Six of these seal the ends of three vacuum tanks in each lifter, 900 a year. The tanks must keep a load up for five minutes with the pump stopped, so leakage matters more than anything else.

Each tank is an aluminium profile with a sawn end, closed by a flat aluminium cap. From the centre of the end face:
- outline 80 x 40 mm, corners 1 mm
- vacuum room 50 x 30 mm, corners 2 mm
- two slots, 4 x 18 mm, centred 30 mm to either side on the long axis; these stay at outside pressure
- four M5 screws at 70 x 30 mm pull the cap on

The inside runs at up to -85 kPa. The surfaces are machined flat but have no groove. Some oil mist and dust must be expected.

With no groove to hold a cord, a flat gasket over the full face is the simple answer. It is cut from 1 mm NBR sheet on a steel-rule die, which gives every piece the same outline at little tool cost.

The critical place is the land between the vacuum room and each open slot, only 3 mm wide. The window therefore matches the room at 50 x 30 mm and gives none of that land away. The slots get no opening: the rubber runs across them, so it is supported on both sides of the slot and the cap stays level.

Four 5.5 mm holes pass the M5 screws. The outline equals the profile's, so the gasket is aligned by eye and by its screws. Tightened to 0.8 mm, it is squeezed by a fifth, enough to fill the marks of the saw and cutter.

CAD program (CadQuery, mm):

```python
"""Cap gasket."""

import cadquery as cq

CLEAR = {3: 3.4, 4: 4.5, 5: 5.5, 8: 9}
TANK_H = 80
TANK_W = 40
TANK_WALL = 5
TANK_ROOM = 50
CAP_PITCH = (70, 30)
GASKET_T = 1

room = (
    cq.Workplane("XY")
    .rect(TANK_ROOM, TANK_W - 2 * TANK_WALL)
    .extrude(GASKET_T)
    .edges("|Z")
    .fillet(2)
)

gasket = (
    cq.Workplane("XY")
    .rect(TANK_H, TANK_W)
    .extrude(GASKET_T)
    .edges("|Z")
    .fillet(1)
    .cut(room)
)

holes = (
    cq.Workplane("XY")
    .rarray(*CAP_PITCH, 2, 2)
    .circle(CLEAR[5] / 2)
    .extrude(GASKET_T)
)

result = gasket.cut(holes)
```
